The lid of a model servo closes its gearbox and hangs it in a tray. Origin: body centre; heights in mm from the servo's underside.

Below, the body meets it at 20.2 with a lip 37.7 x 17.7, 2 high, that stops short of the corner screws, and a 0.5 mm cord seal in a groove round it. Four thread-forming 1.8 screws at x ±17.5, y ±7.5 end at 27.

At x = -10 a Ø6 shaft runs in a Ø12 x 3 bearing from 30.9, with 268 N at stall and a 1 mm cord seal above. Horn hubs up to Ø11 reach down to 36. The output gear is Ø17.1, at 25.1 to 28.1. Its Ø2 stop pin, 6 off the axis and pointing to -x at neutral, ends at 30.4; stop it at ±92° against 155 N.

Fixed Ø2 pins at x = 1 and 10 end at 32.1, in bronze bushes Ø3.5 x 1.5. A Ø14.5 wheel at x = 1 reaches 30.5.

The tray's opening is 40.5 x 20.5, its face 25 to 27 up, its screws on 48 x 10 in grommets with Ø5 necks. Expect splashes. We need 30,000 yearly.

At 30,000 a year one moulding can hold the bearing, both pins, the stops and the ears. I use PA6-GF30, with the whole inside on one core.

The bearing is pressed into an 11.95 mm seat up to a shoulder, and the seal's pocket follows above it. A tower rises round the shaft to 36.4 mm, with a 12 mm well that clears horn hubs. The bushes are moulded into bosses under the roof.

Two abutments hang from the roof down to 28.5 mm, so the stop pin overlaps them by 1.9 mm. Less 0.3 mm for the pin's rounded end, 165 N comes on a line 1.6 mm long, and the round pin dents the flat face. At 150 MPa, about the ball hardness of damp PA6-GF30, the dent is 165 / (1.6 x 150) = 0.7 mm wide and 0.06 mm deep. It ends just short of the inner edge, 0.4 mm from the line, and lets the stop give by 0.6°. The load sits 2.7 mm below the roof's inside, where abutment and buttress together are 4.2 mm deep and 2 mm wide. Even without the side wall's help they bend there under 165 x 2.7 / (2 x 4.2² / 6) = 76 MPa, against about 100 MPa for the damp plastic, so the abutment holds. Their faces are slanted by 20°, to be met clear of the inner edge, which turns the 155 N into 165 N. Each has a buttress behind it.

The ears are 2.5 mm thick, with a rib on top. Their 5 mm holes stand on 49 x 10 mm, so the rubber has to give 0.5 mm at each end. They are open outward through 3.4 mm slots, so grommets slide in from the end. The corner posts have 1.5 mm pilot holes in which the screws form their thread.

CAD program (build123d, mm):

```python
"""Top case. x runs from the cable end to the motor end."""

import functools
import math
from build123d import *

CASE_L, CASE_W, CORNER_R = 40, 20, 1.4
WALL, DRAFT = 1.1, 0.6
UPPER_SEAM = 20.2
OUTPUT_X = -10
LAST_CENTRES = 11
FIRST_CENTRES = 9
CENTRE_X = OUTPUT_X + LAST_CENTRES
MOTOR_X = CENTRE_X + FIRST_CENTRES
TOP_L, TOP_W = 39.8, 19.8  # the top case at its rim
TOP_ROOM = TOP_L - 2, TOP_W - 2
LEAD_IN, SEAT_LEAD_IN, ROOT_R = 0.2, 0.3, 0.4  # chamfers on seal pocket and pilot holes, and on the bearing seat; depth to which the raised plate is sunk into the roof
BEARING_GRIP = 0.05  # on the outer rings only, which are pressed home to a shoulder
SCREW_X, SCREW_Y = 17.5, 7.5
SCREW_PILOT_D = 1.5
POST_R, PILOT_TOPS = 2.1, (30.4, 28.2)  # the pilot holes end under the roof, at the cable end and the motor end
EAR_Z, EAR_T, EAR_SPAN, EAR_W, EAR_R = 25.3, 2.5, 54.4, 17.8, 0.7
EAR_HOLE_D, EAR_SLOT, EAR_PITCH_X, EAR_PITCH_Y = 5, 3.4, 49, 10  # open holes for rubber grommets; they take screws on the standard 48 x 10 servo pattern
EAR_BLEND, EAR_MOUTH_CHAMFER, RIB_W, RIB_H, RIB_END = 0.5, 0.4, 2, 1, 24.7
ROOF_Z, RIDGE_X, EAVES_Z, ROOF_EDGE_R = 32.9, 1, 28.9, 1
BEVEL = 2.7  # of the roof at the cable end
CASE_H = 33.6
PLATE_X0, PLATE_X1, PLATE_W, PLATE_R, PLATE_NOTCH_R = -17.3, 0.1, 17.2, 0.8, 3.1
PAD_X0, PAD_X1, PAD_FOOT_X, PAD_W, PAD_FOOT_W, PAD_R, PAD_Z = 1.2, 14, 16.3, 17, 17.6, 0.7, 33.4
PIN_BUMP_R, STEP_EDGE_R = 1.8, 0.25
LABEL_X = 7.6
LABEL_L = 10.3
LABEL_W = 15.5
LABEL_R = 0.3
LABEL_PLAY, LABEL_DEPTH = 0.1, 0.3
TOWER_D, TOWER_Z, TOWER_DRAFT = 14, 36.4, 6
TOWER_WELL_D, TOWER_WELL_Z, SHAFT_HOLE_D = 12, 35.7, 6.4  # the well clears the hubs of servo savers
CEILING_Z = 32
SEAL_SEAT_D = 7.6
SEAL_SEAT_H = 1.2
HOUSING_D, GEAR_ROOM_R = 14.6, 8.75  # round the upper bearing, round the output gear
STOP_ANGLE, STOP_T, STOP_Z, STOP_SLANT, STOP_INNER_R = 92, 1.6, 28.5, 20, 6.05  # abutments for the stop pin; the upper bearing passes between them
BUTTRESS_L, BUTTRESS_T, BUTTRESS_R = 3.4, 2, 6.5  # behind each
END_PLAY = 0.1
PIN_TOP_Z = 32.1
BUSH_D, BUSH_L, BUSH_BOSS_R = 3.5, 1.5, 2.7
TOP_BUSH_Z = PIN_TOP_Z + END_PLAY - BUSH_L
UPPER_BUSHES = [Location((x, 0, TOP_BUSH_Z + BUSH_L), (180, 0, 0)) for x in (CENTRE_X, MOTOR_X)]
SMALL_CHAMFER = 0.1
UPPER_BEARING = (6, 12, 3)
UPPER_BEARING_Z = 30.9
OUTPUT_Z = 25.1
SEAL_Z = UPPER_BEARING_Z + UPPER_BEARING[2]
STOP_PIN_D = 2
STOP_PIN_R = 6
ON_BASE = (Align.CENTER, Align.CENTER, Align.MIN)
CORNERS = [(i * SCREW_X, j * SCREW_Y) for i in (-1, 1) for j in (-1, 1)]


def level(z):
    return Plane.XY.offset(z)


def lean(height):
    """How far a drafted wall moves over that height."""
    return height * math.tan(math.radians(DRAFT))


def turned(points, x=0):
    """Half section (radius, height) for a revolve about the upright axis at x."""
    return Face(Wire.make_polygon([(x + r, 0, z) for r, z in points]))


def upright(x):
    return Axis((x, 0, 0), (0, 0, 1))


def room_outline(z, length, width, post_r=POST_R, inset=0):
    """Inside of the case walls, less the four corner posts."""
    with BuildSketch(level(z)) as room:
        Rectangle(length - 2 * inset, width - 2 * inset)
        for x, y in CORNERS:
            with Locations((x + math.copysign(post_r, x), y + math.copysign(post_r, y))):
                RectangleRounded(4 * post_r + 2 * inset, 4 * post_r + 2 * inset, post_r + inset, mode=Mode.SUBTRACT)
    return room.sketch


def roof_profile(inset=0):
    """Side view of the top case: bevel, flat roof and the slope down to the motor end."""
    end, slope = CASE_L / 2 + 1, (ROOF_Z - EAVES_Z) / (CASE_L / 2 - RIDGE_X)
    roof = CEILING_Z if inset else ROOF_Z
    bevel_x = -CASE_L / 2 + BEVEL + inset * math.sqrt(2) - (ROOF_Z - roof)
    ridge_x = RIDGE_X + (ROOF_Z - roof - inset) / slope
    with BuildSketch(Plane.XZ) as profile:
        Polygon((-end, 0), (end, 0), (end, EAVES_Z - slope - inset), (ridge_x, roof), (bevel_x, roof), (-end, roof - bevel_x - end), align=None)
    return profile.sketch


@functools.cache
def label_pad(inset=0):
    """The raised pad over the pin at x = 10; with an inset, the room under it."""
    with BuildPart() as pad:
        x0 = PAD_X0 - 4 * inset
        for z, x1, width in ((EAVES_Z - inset, PAD_FOOT_X - inset / 2, PAD_FOOT_W), (CEILING_Z if inset else PAD_Z, PAD_X1 - inset / 3, PAD_W)):
            with BuildSketch(level(z)), Locations(((x0 + x1) / 2, 0)):
                RectangleRounded(x1 - x0, width - 2 * inset, PAD_R)
        loft()
        if not inset:
            with Locations((CENTRE_X, 0, CEILING_Z)):
                Cylinder(PIN_BUMP_R, PAD_Z - CEILING_Z, align=ON_BASE)
            fillet(pad.faces().sort_by(Axis.Z)[-1].edges(), STEP_EDGE_R)
    return pad.part


def ears():
    """Both ears with their open holes; the upper face blends into the end walls."""
    with BuildPart() as plate:
        with BuildSketch(Plane.XZ) as side:
            with Locations((0, EAR_Z)):
                Rectangle(EAR_SPAN + 2, EAR_T, align=(Align.CENTER, Align.MIN))
                Rectangle(TOP_L - 0.4, EAR_T + EAR_BLEND + 0.05, align=(Align.CENTER, Align.MIN))
            fillet([v for v in side.vertices().group_by(Axis.Y)[1] if abs(v.X) < TOP_L / 2], EAR_BLEND)
        extrude(amount=EAR_W, both=True)
        with BuildSketch(level(EAR_Z)) as plan:
            RectangleRounded(EAR_SPAN, EAR_W, EAR_R)
            with GridLocations(EAR_PITCH_X, EAR_PITCH_Y, 2, 2):
                Circle(EAR_HOLE_D / 2, mode=Mode.SUBTRACT)
            with GridLocations(EAR_PITCH_X + EAR_HOLE_D, EAR_PITCH_Y, 2, 2):
                Rectangle(EAR_HOLE_D, EAR_SLOT, mode=Mode.SUBTRACT)
            chamfer([v for v in plan.vertices() if abs(v.X) > EAR_SPAN / 2 - 0.01 and abs(v.Y) < EAR_W / 2 - EAR_R - 0.01], EAR_MOUTH_CHAMFER)
        extrude(amount=2 * EAR_T, mode=Mode.INTERSECT)
    return plate.part


@functools.cache
def gear_room():
    """The inside of the top case, with its posts, bosses and abutments left standing."""
    with BuildPart() as under_roof:
        extrude(roof_profile(WALL), amount=CASE_W, both=True)
        add(label_pad(WALL))
    with BuildPart() as room:
        loft([room_outline(z, *TOP_ROOM, inset=lean(z - UPPER_SEAM)) for z in (UPPER_SEAM, ROOF_Z)], ruled=True)
        with Locations((OUTPUT_X, 0, UPPER_SEAM)):
            Cone(GEAR_ROOM_R + lean(OUTPUT_Z - UPPER_SEAM), GEAR_ROOM_R - lean(ROOF_Z - OUTPUT_Z), ROOF_Z - UPPER_SEAM, align=ON_BASE)
        add(under_roof.part, mode=Mode.INTERSECT)
        with Locations((OUTPUT_X, 0, UPPER_BEARING_Z)):
            Cylinder(HOUSING_D / 2, CASE_H - UPPER_BEARING_Z, align=ON_BASE, mode=Mode.SUBTRACT)
        with Locations((CENTRE_X, 0, TOP_BUSH_Z), (MOTOR_X, 0, TOP_BUSH_Z)):
            Cylinder(BUSH_BOSS_R, CASE_H - TOP_BUSH_Z, align=ON_BASE, mode=Mode.SUBTRACT)
        # Bearing seat and seal pocket
        seat_r = (UPPER_BEARING[1] - BEARING_GRIP) / 2
        revolve(turned([(0, UPPER_BEARING_Z), (seat_r + SEAT_LEAD_IN, UPPER_BEARING_Z), (seat_r, UPPER_BEARING_Z + SEAT_LEAD_IN), (seat_r, SEAL_Z),
                        (SEAL_SEAT_D / 2 + LEAD_IN, SEAL_Z), (SEAL_SEAT_D / 2, SEAL_Z + LEAD_IN), (SEAL_SEAT_D / 2, SEAL_Z + SEAL_SEAT_H), (0, SEAL_Z + SEAL_SEAT_H)], OUTPUT_X), upright(OUTPUT_X))
        # Two abutments; their faces are slanted, so that the stop pin meets them well clear of their inner edge
        with BuildSketch(level(STOP_Z)):
            for side in (-1, 1):
                with Locations(Location((OUTPUT_X, 0), side * (180 - STOP_ANGLE))):
                    with Locations(Location((STOP_PIN_R, 0), side * STOP_SLANT)), Locations((0, -side * (STOP_PIN_D + STOP_T) / 2)):
                        Rectangle(2 * (CASE_W / 2 - STOP_PIN_R - WALL / 2), STOP_T)
                    with Locations((BUTTRESS_R, -side * (STOP_PIN_D + STOP_T + BUTTRESS_L) / 2)):
                        Rectangle(BUTTRESS_T, BUTTRESS_L)
            with Locations((OUTPUT_X, 0)):
                Circle(STOP_INNER_R, mode=Mode.SUBTRACT)
                Rectangle(CASE_L, 2 * BUTTRESS_R - BUTTRESS_T, mode=Mode.SUBTRACT)
        extrude(amount=CEILING_Z - STOP_Z, taper=-DRAFT, mode=Mode.SUBTRACT)
        with Locations(*UPPER_BUSHES):
            add(bush_blank())
    return room.part


def bush_blank():
    """The outside of a bush, round which the case is moulded."""
    with BuildPart() as blank:
        Cylinder(BUSH_D / 2, BUSH_L, align=ON_BASE)
        chamfer(blank.edges().group_by(Axis.Z)[0], SMALL_CHAMFER)
    return blank.part


@functools.cache
def make_top_case():
    with BuildPart() as case:
        with BuildSketch(level(UPPER_SEAM)):
            RectangleRounded(TOP_L, TOP_W, CORNER_R)
        extrude(amount=CASE_H - UPPER_SEAM, taper=DRAFT)
        extrude(roof_profile(), amount=CASE_W, both=True, mode=Mode.INTERSECT)
        fillet([e for e in case.edges() if e.bounding_box().min.Z > EAR_Z + 1 and not (e.geom_type == GeomType.LINE and abs(e.center().Y) < 1 and abs(e.center().X) < CASE_L / 2 - 1)], ROOF_EDGE_R)
        # Under the ears the end walls lean the other way, as the mould's core forms them
        for z, length in ((UPPER_SEAM, TOP_L + 0.04), (EAR_Z, TOP_L + 0.04 + 2 * lean(EAR_Z - UPPER_SEAM))):
            with BuildSketch(level(z)):
                Rectangle(length, EAR_W)
        loft(ruled=True)
        add(ears())
        # A rib on each ear
        with BuildSketch(level(EAR_Z + EAR_T)):
            SlotOverall(2 * RIB_END, RIB_W)
        extrude(amount=RIB_H)
        # Raised plate round the output, notched for the bump over the centre pin
        with BuildSketch(level(ROOF_Z - ROOT_R)) as plate:
            with Locations(((PLATE_X0 + PLATE_X1) / 2, 0)):
                RectangleRounded(PLATE_X1 - PLATE_X0, PLATE_W, PLATE_R)
            with Locations((CENTRE_X, 0)):
                Circle(PLATE_NOTCH_R, mode=Mode.SUBTRACT)
            fillet([v for v in plate.vertices() if abs(v.Y) < PLATE_NOTCH_R], 2 * STEP_EDGE_R)
        extrude(amount=CASE_H - ROOF_Z + ROOT_R)
        fillet(case.faces().sort_by(Axis.Z)[-1].edges(), STEP_EDGE_R)
        # Output tower
        with BuildSketch(level(CASE_H)), Locations((OUTPUT_X, 0)):
            Circle(TOWER_D / 2)
        extrude(amount=TOWER_Z - CASE_H, taper=TOWER_DRAFT)
        fillet(case.faces().sort_by(Axis.Z)[-1].edges(), STEP_EDGE_R)
        with Locations((OUTPUT_X, 0, TOWER_WELL_Z)):
            Cylinder(TOWER_WELL_D / 2, TOWER_Z - TOWER_WELL_Z, align=ON_BASE, mode=Mode.SUBTRACT)
        with Locations((OUTPUT_X, 0, SEAL_Z)):
            Cylinder(SHAFT_HOLE_D / 2, TOWER_Z - SEAL_Z, align=ON_BASE, mode=Mode.SUBTRACT)
        # Label pad and its recess
        add(label_pad())
        with BuildSketch(level(PAD_Z)), Locations((LABEL_X, 0)):
            RectangleRounded(LABEL_L + 2 * LABEL_PLAY, LABEL_W + 2 * LABEL_PLAY, LABEL_R)
        extrude(amount=-LABEL_DEPTH, mode=Mode.SUBTRACT)
        add(gear_room(), mode=Mode.SUBTRACT)
        for x, y in CORNERS:
            with Locations((x, y, UPPER_SEAM)):
                Cylinder(SCREW_PILOT_D / 2, PILOT_TOPS[x > 0] - UPPER_SEAM, align=ON_BASE, mode=Mode.SUBTRACT)
                Cone(SCREW_PILOT_D / 2 + LEAD_IN, SCREW_PILOT_D / 2, 2 * LEAD_IN, align=ON_BASE, mode=Mode.SUBTRACT)
    return case.part


result = make_top_case()
```
